This is the upper housing of a water pressure reducing valve. It holds the setting spring, guides its nut and clamps the cartridge below. Datum: the body's top face, z up.

- Body: female M55 x 2. The bonnet's end must clamp a ring at z = −8, and nothing else may stop it first. Inside 46 mm the ring's collar rises 2.4 mm higher.
- Spring 27 mm across, pushing up to 700 N on a thrust washer at z = 54. A 10 mm spindle passes through.
- Spring nut, 31.2 mm across, moving between z = 50.5 and 31.5. It must not turn; its four edge grooves are 3.3 mm wide, down to 27.6 mm diameter.
- Knob: its hub cone, 25° a side, seats from 13.4 mm diameter at z = 58.6 to 15.6 mm at z = 61.
- Scale ring: bore 25.4 mm, standing at z = 58.6, axis 1.2 mm off the spindle's.

Thrust on the thread reaches 3 kN. Fitters use a 41 mm spanner. The inside is dry and must breathe. 100,000 a year.

Everything here is dry, so the bonnet can be moulded in PA6-GF30, which is light and stiff. Two slides form the outside thread.

The end reaches the clamped ring while the 59.4 mm flange is still 0.4 mm above the body, so all the tightening goes into the clamp. Three turns of thread carry 3 kN over about 770 mm² at their root, under 4 MPa.

Above the 41 mm hexagon the tower is about 38 mm across with walls near 3 mm. Four ribs inside, 3 mm wide at the roof and thinner below for draft, enter the nut's grooves. The roof is 4 mm thick under the spring's thrust.

On top stand two rings. The inner one holds the knob's conical seat, which locks the setting by friction. The outer, 25 mm across, is moulded 1.2 mm off centre as the scale ring's bearing. A small hole through the roof lets the spring chamber breathe.

The model, in FreeCAD:

```python
"""Bonnet. z = 0 under its flange, 0.4 mm above the body's top face.

The levels among the constants (TOP, ROOF and so on) are heights above the pipe axis, 31 mm below that face.
"""

from math import radians, sin, tan
import FreeCAD as App
import Part
from FreeCAD import Vector

DRAFT = 0.6
M55, M55_CORE, M55_PLAY = (55, 2, 60, 0.25), 26.42, 0.15  # the body's thread, its core radius and the bonnet's play in it
M10 = (10, 1.5)  # spindle, left-handed
TOP = 31
HEX_AF, HEX_R, FOOT_R, TOWER_R, TOWER_TOP = 41, 22.2, 29.7, 19.1, 89
BONNET_TURN = 16
BONNET_Z = TOP + 0.4  # its flange stays clear of the body, so that its end clamps the cartridge
ROOF, BOSS_TOP, BOSS_R, GUIDE_R, GUIDE_W, GUIDES = 85, 93, 12.5, 14, 3, 4
KNOB_BASE = 89.6
HUB_R, CONE_H, CONE_ANGLE = 7.8, 2.4, 25  # the knob's hub ends in a cone that locks it in the bonnet
HUB_CONE = [(HUB_R - CONE_H * tan(radians(CONE_ANGLE)), 0), (HUB_R, CONE_H)]
MODULE = 0.6
KNOB_TEETH = 56
SCALE_TEETH = 52
OFFSET = MODULE * (KNOB_TEETH - SCALE_TEETH) / 2
CAGE_TOP = 21.4
SLIP_T = 1.6
BONNET_END = CAGE_TOP + SLIP_T

ORIGIN, Z_AXIS = Vector(0, 0, 0), Vector(0, 0, 1)


def outline(points):
    """A face through (r, z) corners; a third number rounds that corner."""
    corners = [Vector(p[0], 0, p[1]) for p in points]
    stops = []
    for i, p in enumerate(points):
        corner = corners[i]
        if len(p) < 3:
            stops.append([corner])
            continue
        back = (corners[i - 1] - corner).normalize()
        ahead = (corners[(i + 1) % len(corners)] - corner).normalize()
        half = back.getAngle(ahead) / 2
        reach = p[2] / tan(half)
        inward = (back + ahead).normalize()
        stops.append([
            corner + back * reach,
            corner + inward * (p[2] / sin(half) - p[2]),
            corner + ahead * reach,
        ])
    edges = []
    for i, stop in enumerate(stops):
        edges.append(Part.LineSegment(stops[i - 1][-1], stop[0]).toShape())
        if len(stop) == 3:
            edges.append(Part.Arc(*stop).toShape())
    return Part.Face(Part.Wire(edges))


def turned(points):
    """That outline revolved about z."""
    return outline(points).revolve(ORIGIN, Z_AXIS, 360)


def helix(size, tip, foot, z, turns):
    """Turns of a right-hand thread's ridge or groove between two radii, rising from level z at -x."""
    _, pitch, angle, width = size
    half = width / 2 + abs(foot - tip) * tan(radians(angle / 2))
    path = Part.makeLongHelix(pitch, turns * pitch, tip, 0)
    profile = Part.makePolygon([
        Vector(tip, 0, -width / 2), Vector(foot, 0, -half), Vector(foot, 0, half),
        Vector(tip, 0, width / 2), Vector(tip, 0, -width / 2),
    ])
    thread = Part.Wire(path.Edges).makePipeShell([profile], True, True)
    return thread.rotated(ORIGIN, Z_AXIS, 180).translated(Vector(0, 0, z))


def ridge(size, core, play, z, turns, way):
    """A moulded male thread in the groove that starts at level z, drawn up or down against its loaded flank."""
    return helix(size, size[0] / 2 - play, core - play - 0.15, z + way * play * tan(radians(size[2] / 2)), turns)


def slab(thickness, z, height, start):
    """A drafted slab along x, 60 long, thinning from level z over the height (up or down)."""
    thick = thickness / 2
    thin = thick - abs(height) * tan(radians(DRAFT))
    section = Part.makePolygon([
        Vector(start, -thick, z), Vector(start, thick, z),
        Vector(start, thin, z + height), Vector(start, -thin, z + height),
        Vector(start, -thick, z),
    ])
    return Part.Face(section).extrude(Vector(60, 0, 0))


def fins(points, thickness, count, z, height):
    """Radial fins of that outline, thinning from level z over the height (up or down)."""
    fin = slab(thickness, z, height, 0)
    ring = turned(points)
    return [fin.rotated(ORIGIN, Z_AXIS, 360 * (k + 0.5) / count).common(ring) for k in range(count)]


M55_ROOT = M55_CORE - M55_PLAY - 0.05
BONNET_THREAD = BONNET_END + 1


def spanner_flats(z, height, turn, profile):
    """A drafted hexagon whose corners are cut back to the profile."""
    pairs = [slab(HEX_AF, z, height, -30).rotated(ORIGIN, Z_AXIS, turn + 60 * k) for k in range(3)]
    return pairs[0].common(pairs[1]).common(pairs[2]).common(turned(profile))


end, top, roof, boss, base = (z - BONNET_Z for z in (BONNET_END, TOWER_TOP, ROOF, BOSS_TOP, KNOB_BASE))

part = turned([
    (0, end), (M55_ROOT, end), (M55_ROOT, 0, 0.3), (FOOT_R, 0), (FOOT_R - 0.05, 3.6, 1), (25, 7.3, 15),
    (TOWER_R + 0.6, 10), (TOWER_R + 0.42, 18), (TOWER_R, top), (0, top),
])
part = part.fuse(spanner_flats(
    6.5, 14, BONNET_TURN,
    [(0, 6.5), (HEX_R + 0.1, 6.5), (HEX_R - 0.1, 17.3, 0.8), (TOWER_R, 19.3), (0, 19.3)],
))

# off-centre bearing of the scale ring, and the land that it stands on
part = part.fuse(turned([
    (BOSS_R - 1.5, top), (BOSS_R + 1, top), (BOSS_R + 1, base),
    (BOSS_R, base), (BOSS_R - 0.04, boss), (BOSS_R - 1.4, boss),
]).translated(Vector(0, -OFFSET, 0)))

# the knob's seat
part = part.fuse(turned([
    (HUB_CONE[0][0] - 0.05, top), (HUB_R + 1, top), (HUB_R + 0.9, base + CONE_H),
    *[(r, base + z) for r, z in HUB_CONE[::-1]],
]))

# the cavity's seam lies under a guide
part = part.cut(turned([
    (0, -11), (23, -11), (22.8, 3.6, 2), (17.7, 7, 3), (17.55, 14, 2),
    (16.3, 18, 2), (15.9, roof, 1), (0, roof),
]).rotated(ORIGIN, Z_AXIS, 180 / GUIDES))

# keep the spring nut from turning
for fin in fins(
    [(GUIDE_R + 0.3, roof - 26), (17, roof - 26), (17, roof + 1), (GUIDE_R, roof + 1)],
    GUIDE_W, GUIDES, roof + 1, -28,
):
    part = part.fuse(fin)

part = part.cut(turned([
    (0, roof - 1), (M10[0] / 2 + 0.2, roof - 1), (M10[0] / 2 + 0.1, boss + 1), (0, boss + 1),
]))

# vent of the spring chamber
part = part.cut(
    turned([(0, roof - 1), (0.9, roof - 1), (0.8, top + 1), (0, top + 1)]).translated(Vector(0, 14, 0))
)

part = part.fuse(ridge(M55, M55_CORE, M55_PLAY, BONNET_THREAD - BONNET_Z, 3, 1))

result = part
Part.show(result)
```
